- Holds a small gearmotor in line with a lead screw, on a plastic base.
- Datum: motor face x 0, shaft axis y 0, base underside z 0.
- Motor: 25 mm diameter, axis at z 19.5, pilot 7 mm, two M3 threads 17 mm apart on a horizontal line. It gets warm and stalls at 0.08 N·m; the screw's thrust is taken elsewhere.
- Base: floor at z 2; two pads with tops at z 12, inner sides at y ±15.15, outer sides at y ±25.5. M3 screws at x 8.5, y ±20. Side walls, also z 12 high, run forward from x 5.15 between y ±12.3 and ±16.3.
- In front, a coupling begins at x 5.6, and a moving carriage, y ±12 wide above the pads, comes to x 6.5 at the height of the motor screws.
- A trough, 9.8 × 2.4 mm with its underside at z 11.9, ends at x 2 and needs support.
- Yearly need: 60.

Heat picks the material: PLA would soften first beside a warm motor, so this is PETG, filament printed.

The space in front picks the thickness. The base's side walls begin 5.15 mm from the motor's face, so the plate is 5 mm. The carriage comes to 6.5 mm, so the motor screws are countersunk flush; a cap head would be struck at the end of each opening stroke. The stall torque puts only 0.08 / 0.017 = 4.7 N on each of them.

The plate is 30 mm wide and slides between the base's pads with 0.15 mm a side. Two feet, 4 mm thick and 14 mm long, rest on the pads and take an M3 screw each. A gusset 2.5 mm thick ties each foot to the plate, so the overhung motor does not bend the corner. A 7.3 mm hole takes the pilot.

A pocket 3.3 mm deep in the front face carries the trough's end. The bracket is printed with the motor's face on the bed, which keeps that face flat.

CAD program (build123d, mm):

```python
"""Motor bracket."""

from build123d import *

FIT = 0.3
SNUG = 0.15
LEAD_IN = 0.4
ON_BED = (Align.CENTER, Align.CENTER, Align.MIN)
SCREW_Z = 19.5
MOTOR_PILOT = 7
MOTOR_HOLES = 17
TROUGH_W = 9.8
TROUGH_H = 2.4
TROUGH_Z = 11.9
TROUGH_SEAT = 3
FLOOR = 2
BASE_HALF = 25.5
WALL_H = 12
BRACKET_T = 5
BRACKET_HALF = 15
BRACKET_TOP = 32.5
PAD_L = 14
FOOT_T = 4
FOOT_SCREW = (8.5, 20)
CLEARANCE = {3: 3.4, 6: 6.8}


def span(x, y, z, mode=Mode.ADD):
    """A box between two values on each axis."""
    with Locations((sum(x) / 2, sum(y) / 2, sum(z) / 2)):
        return Box(abs(x[1] - x[0]), abs(y[1] - y[0]), abs(z[1] - z[0]), mode=mode)


def rod(start, axis, d, length, mode=Mode.ADD):
    """A cylinder from start along axis."""
    with Locations(Plane(start, z_dir=axis)):
        return Cylinder(d / 2, length, align=ON_BED, mode=mode)


def bore(start, axis, d, length, lead_in=0):
    """A hole from start along axis, with a chamfered mouth."""
    rod(start, axis, d, length, Mode.SUBTRACT)
    if lead_in:
        with Locations(Plane(start, z_dir=axis)):
            Cone(d / 2 + lead_in, d / 2, lead_in, align=ON_BED, mode=Mode.SUBTRACT)


def trough_seat(x):
    span(x, (-(TROUGH_W + SNUG) / 2, (TROUGH_W + SNUG) / 2), (TROUGH_Z, TROUGH_Z + TROUGH_H + SNUG), Mode.SUBTRACT)


with BuildPart() as bracket:
    with BuildSketch(Plane.YZ) as plate:
        with Locations((0, (FLOOR + FIT + BRACKET_TOP) / 2)):
            Rectangle(2 * BRACKET_HALF, BRACKET_TOP - FLOOR - FIT)
        fillet(plate.vertices().group_by(Axis.Y)[-1], 7)
        chamfer(plate.vertices().group_by(Axis.Y)[0], 1)
    extrude(amount=BRACKET_T)
    for side in (-1, 1):
        span((0, PAD_L), (side * (BRACKET_HALF - 2.5), side * BASE_HALF), (WALL_H, WALL_H + FOOT_T))
        with BuildSketch(Plane.XZ.offset(-side * (BRACKET_HALF - 1.25))):
            Polygon((0, WALL_H + FOOT_T), (PAD_L, WALL_H + FOOT_T), (BRACKET_T, SCREW_Z + 5), (0, SCREW_Z + 5), align=None)
        extrude(amount=1.25, both=True)
        bore((FOOT_SCREW[0], side * FOOT_SCREW[1], WALL_H), (0, 0, 1), CLEARANCE[3], FOOT_T)
        bore((BRACKET_T, side * MOTOR_HOLES / 2, SCREW_Z), (-1, 0, 0), CLEARANCE[3], BRACKET_T, 1.66)  # countersunk for ISO 10642
    bore((0, 0, SCREW_Z), (1, 0, 0), MOTOR_PILOT + FIT, BRACKET_T, LEAD_IN)
    trough_seat((BRACKET_T - TROUGH_SEAT - FIT, BRACKET_T))

result = bracket.part
```
